The seat of a powered wheelchair is lifted by an arm made of two aluminium side plates, 8 mm thick with 164 mm between them. This part ties the plates together, keeps them from twisting against each other when the rider leans sideways, and takes the push of the lifting actuator. The plates are about 66 mm deep where it joins them. The actuator's lug, a 10 mm aluminium plate, is welded to its front and its whole underside 62 mm from the right plate, and brings up to 6,000 N for some seconds. A cable of 5 mm crosses its upper face and needs one clamp with a 4.2 mm tapping screw, 34 mm from the right plate. It sits under the seat, where rain and splash can reach it; 2,000 are needed a year.

Twist decides the shape. A closed box of 60 × 40 × 3 mm has a torsion constant of 4 × (57 × 37)² × 3 / 188 = 284,000 mm⁴. The same box slit along its length would have about 1,700.

As a beam between the plates it sees at most 6,000 × 62 × 102 / 164 = 231 N m. Even across its weak direction, with a section modulus of 7,160 mm³, that is 32 MPa. This leaves room for the strength that 6061-T6 loses beside a weld. The 40 mm side lies across the plates' depth, which leaves an edge for the weld above and below.

It is sawn from stock box section to 164 mm, so there is no tool to pay for. One 3.5 mm hole for the clamp's screw is drilled in a jig. The ends are plain and square, and it is coated together with the welded arm.

The model, in build123d:

```python
"""Arm tube. z runs from the right plate to the left one, and y points to the upper face."""

import math
from collections import namedtuple
from build123d import *

PITCH = {3: 0.5, 4: 0.7, 5: 0.8, 6: 1, 8: 1.25, 10: 1, 12: 1, 16: 1.5, 20: 1.5, 25: 1.5}
TUBE_WALL = 2
ARM_X = 82
ARM_TUBE = (60, 40, 3)
ARM_TUBE_CLIP = (14, -48)
Drilling = namedtuple("Drilling", "kind d at along depth sunk", defaults=[0])  # kind: drill, ream or tap; depth: of the full diameter or of the thread; sunk: the chamfer at its mouth


def outline(corners, inset=0.0):
    """A face through corners (x, y, radius), set in all round by inset."""
    corners = [(*c, 0)[:3] for c in corners]
    if sum(a[0] * b[1] - b[0] * a[1] for a, b in zip(corners, corners[1:] + corners[:1])) < 0:
        corners = corners[::-1]
    points, arcs = [Vector(c[0], c[1]) for c in corners], []
    for k, p in enumerate(points):
        u, v = (p - points[k - 1]).normalized(), (points[(k + 1) % len(points)] - p).normalized()
        turn = math.atan2(u.cross(v).Z, u.dot(v))
        tip = p + Vector(-u.Y - v.Y, u.X + v.X) * (inset / (1 + u.dot(v)))
        r = corners[k][2] and max(corners[k][2] - inset * math.copysign(1, turn), min(corners[k][2], 2))
        leg = r * math.tan(abs(turn) / 2)
        arcs.append((tip - u * leg, tip + (v - u).normalized() * (r / math.cos(turn / 2) - r), tip + v * leg))
    edges = []
    for (a, b, c), following in zip(arcs, arcs[1:] + arcs[:1]):
        if (a - c).length > 1e-6:
            edges.append(Edge.make_three_point_arc(a, b, c))
        if (following[0] - c).length > 1e-6:
            edges.append(Edge.make_line(c, following[0]))
    return Face(Wire(edges))


def oblong(x0, x1, y0, y1, r=0):
    return [(x0, y0, r), (x1, y0, r), (x1, y1, r), (x0, y1, r)]


def turned(profile, inset=0.0):
    """A profile (radius, z, corner radius) revolved about Z; what lies past the axis is left off."""
    face = outline(profile, inset)
    if min(c[0] for c in profile) < 0:
        face = (face & outline(oblong(0, 1000, -1000, 1000))).faces()[0]
    return Solid.revolve(Plane.XZ * face, 360, Axis.Z)


def drilled(holes):
    """What drills, reamers and taps take away."""
    cuts = []
    for h in holes:
        core, full = {"tap": (h.d - PITCH.get(h.d, 0), h.depth + 2 * PITCH.get(h.d, 0)), "ream": (h.d - 0.2, h.depth + 0.8), "drill": (h.d, h.depth)}[h.kind]
        end = h.depth + 0.5 * (h.kind == "ream")
        step = [(h.d / 2, end), (core / 2, end)] if core != h.d else []
        mouth = [(h.d / 2 + h.sunk + 1, -1), (h.d / 2, h.sunk)] if h.sunk else [(h.d / 2, -1)]
        cuts.append(Plane(h.at, z_dir=h.along) * turned([(0, -1), *mouth, *step, (core / 2, full), (0, full + 0.3 * core)]))
    return cuts


def tube(w, h, length, holes=(), wall=TUBE_WALL):
    with BuildPart() as part:
        with BuildSketch():
            RectangleRounded(w, h, wall)
            Rectangle(w - 2 * wall, h - 2 * wall, mode=Mode.SUBTRACT)
        extrude(amount=length)
        if holes:
            add(drilled(holes), mode=Mode.SUBTRACT)
    return part.part


ARM_TUBE_HOLES = [Drilling("drill", 3.5, (ARM_TUBE_CLIP[0], ARM_TUBE[1] / 2, ARM_X + ARM_TUBE_CLIP[1]), (0, -1, 0), ARM_TUBE[2] + 2)]

result = tube(*ARM_TUBE[:2], 2 * ARM_X, ARM_TUBE_HOLES, ARM_TUBE[2])
```
